Wanted: a link that passes a tension spring's pull round a robot's rod end to a pivot in its middle.

Datum: pivot centre, y along the pivot pin, spring toward −x.
- Pin Ø3, fixed in this part on both sides; between them it runs in rollers whose outer ends are at y = ±26.4.
- The spring's hook, of 3 mm wire, pulls along −x with a steady 200 N. It must bear at x = −35.6, y = 0.
- The rod end is round, up to Ø46, its axis 8 mm from the pivot toward +x. It swings 41° either way about the pin and must touch nothing.
- Neighbouring parts pass close outside the two corners at the +x end.
- The part must not come off if the spring goes slack.
- No coating that could flake onto open goods.
- 1,800 a year.

A loop right round the rod end cannot fall off when the spring is slack, and bent wire makes one cheaply. I use 6 mm stainless 304, which needs no coating.

The legs run 59 mm apart, centre to centre, so their inner faces at ±26.5 shut the rollers in with 0.1 mm to spare. Toward the spring they close to a point with a 9 mm bend, which centres the hook at x = −35.6.

The back bar's place follows from the swing. At x = 49 and 41° its centre is 49 × cos 41° = 37 mm from the rod's line; less the wire's 3 mm that leaves 34, and the rod end reaches 31 at most. The back corners have a 24 mm radius, to keep clear of what passes outside.

The wire's ends meet in the back bar with a 0.4 mm gap. The pin holes are drilled and reamed through both legs together after bending, so they line up, and slightly under size, so they grip the pin.

CAD program (CadQuery, mm):

```python
"""Stirrup."""

import math
import cadquery as cq

PIN_GRIP = 0.03
PIVOT_D = 3
WIRE_D, STIRRUP_W, STIRRUP_BAR, STIRRUP_KNEE, STIRRUP_TIP, STIRRUP_GAP = 6, 59, 49, -14, -42, 0.4
STIRRUP_R, STIRRUP_BACK_R = 9, 24  # to clear the next pair's stirrup


def fillet_polyline(points, radii):
    path = cq.Workplane("XY").moveTo(*points[0])
    for before, corner, after, radius in zip(points, points[1:], points[2:], radii):
        corner = cq.Vector(*corner)
        back = (cq.Vector(*before) - corner).normalized()
        ahead = (cq.Vector(*after) - corner).normalized()
        setback = radius / math.tan(back.getAngle(ahead) / 2)
        start, end = corner + back * setback, corner + ahead * setback
        path = path.lineTo(start.x, start.y).tangentArcPoint((end.x, end.y), relative=False)
    return path.lineTo(*points[-1]).wire()


STIRRUP_PATH = [(STIRRUP_BAR, STIRRUP_GAP / 2), (STIRRUP_BAR, STIRRUP_W / 2), (STIRRUP_KNEE, STIRRUP_W / 2), (STIRRUP_TIP, 0), (STIRRUP_KNEE, -STIRRUP_W / 2), (STIRRUP_BAR, -STIRRUP_W / 2), (STIRRUP_BAR, -STIRRUP_GAP / 2)]
STIRRUP_BENDS = (STIRRUP_BACK_R, *[STIRRUP_R] * 3, STIRRUP_BACK_R)


def make_stirrup():
    path = fillet_polyline(STIRRUP_PATH, STIRRUP_BENDS)
    wire = cq.Workplane("XZ", origin=(*STIRRUP_PATH[0], 0)).circle(WIRE_D / 2).sweep(path)
    pivot = cq.Workplane("XZ", origin=(0, STIRRUP_W, 0)).circle((PIVOT_D - PIN_GRIP) / 2).extrude(2 * STIRRUP_W)
    return wire.cut(pivot)


result = make_stirrup()
```
